Each end of a robot's floor track must be closed against dust, spatter and feet. Heights are from the floor, widths from the track's middle. The frame's end plates are flush and have M6 threads at 130 and 390 mm to either side, at heights of 60 and 145 mm; the frame's underside is at 32 mm. Behind them end two guide rails, 340 to 385 mm out and 242 mm high, and on one side a rack, 245 to 274 mm out and 233 mm high. In the middle ends a cable tray, 165 mm wide, with sides 237 mm high. Sheet covers along the track stand 440 mm out and 325 mm high, with top lips that reach 120 mm inward. It bears no load beyond a kick. Both ends should take the same piece, 200 a year.

A flat sheet does it, with no bend to pay for. I take 3 mm DC01, thick enough to stand a kick, cut it by laser and powder-coat it white. Eight screws hold it to the frame's end plates, which back it up to 182 mm at the sides. Its corners rise 143 mm above that. A kick bends them by 1 mm, at about 46 N/mm2 against a yield point of at least 140, and then they rest on the ends of the side covers.

The outline follows what lies behind. At the sides it rises to 325 mm and comes in to 315 mm from the middle, which closes the ends of the side covers and their lips and hides the guide rails. From there the edge drops to 262 mm and slopes to 240 mm in the middle. Over the rack it is still about 251 mm high, so the rack's end is covered too. The cable tray sets the height in the middle: an edge at 225 mm would leave the top 12 mm of its sides open, and at 240 mm it stands 3 mm above them. The lower edge is level with the frame's underside, 32 mm off the floor.

The piece is symmetrical, so it fits either end. Its outer edges are broken by 0.3 mm, by hand, as it is too large to tumble. The program picks only the straight edges over 120 mm, but these run smoothly into the round corners, and the break follows them all the way round. It so takes in the two top edges, 118 mm each, and the steps beside them, which hands and shins meet first.

CAD program (FreeCAD, mm):

```python
"""End cover."""

import math
import FreeCAD as App
import Part
from FreeCAD import Vector

CLEAR = {3: 3.4, 4: 4.5, 5: 5.5, 6: 6.6, 8: 9, 10: 11, 12: 13.5, 16: 17.5, 20: 22}  # ISO 273 medium
EDGE_BREAK = 0.3  # on the open edges of sheets that are too large to tumble
TRACK_HALF = 440
TRACK_TOP = 325
FLOOR_T = 16
FOOT_T = 12
SHIM_T = 4
BED_Z = FLOOR_T + SHIM_T + FOOT_T
END_COVER_T = 3
END_NOTCH = (315, 262), (170, 240)  # where the end cover's upper edge turns; its middle hides the cable tray's sides, 237 high
END_SCREWS = (130, 390), (60, 145)  # x to either side of the track's middle, y up from the floor


def grid(xs, ys):
    return [(x, y) for x in xs for y in ys]


def both(*values):
    return [way * v for v in values for way in (-1, 1)]


def outline(corners):
    """A face through corners (x, y, radius)."""
    points, runs = [Vector(x, y, 0) for x, y, r in corners], []
    for k, (p, corner) in enumerate(zip(points, corners)):
        a = (points[k - 1] - p).normalize()
        b = (points[(k + 1) % len(points)] - p).normalize()
        r, half = corner[2], a.getAngle(b) / 2
        runs.append((p + a * (r / math.tan(half)), p + (a + b).normalize() * (r / math.sin(half) - r), p + b * (r / math.tan(half))))
    edges = []
    for run, after in zip(runs, runs[1:] + runs[:1]):
        edges.append(Part.Arc(*run).toShape())
        edges.append(Part.LineSegment(run[-1], after[0]).toShape())
    return Part.Face(Part.Wire(edges))


def deburred(sheet):
    """A sheet with its cut edges broken."""
    rims = [e for e in sheet.Edges if e.BoundBox.ZLength < 0.01]
    return sheet.makeChamfer(EDGE_BREAK, rims)


END_SPOTS = grid(both(*END_SCREWS[0]), END_SCREWS[1])


def make_end_cover():
    side = [(TRACK_HALF, BED_Z, 3), (TRACK_HALF, TRACK_TOP, 4), (END_NOTCH[0][0], TRACK_TOP, 3), (*END_NOTCH[0], 5), (*END_NOTCH[1], 50)]
    face = outline(side + [(-x, y, r) for x, y, r in side[::-1]])
    sheet = deburred(face.extrude(Vector(0, 0, END_COVER_T)))
    holes = [Part.makeCylinder(CLEAR[6] / 2, END_COVER_T + 2, Vector(x, y, -1)) for x, y in END_SPOTS]
    return sheet.cut(holes)


result = make_end_cover()
Part.show(result)
```
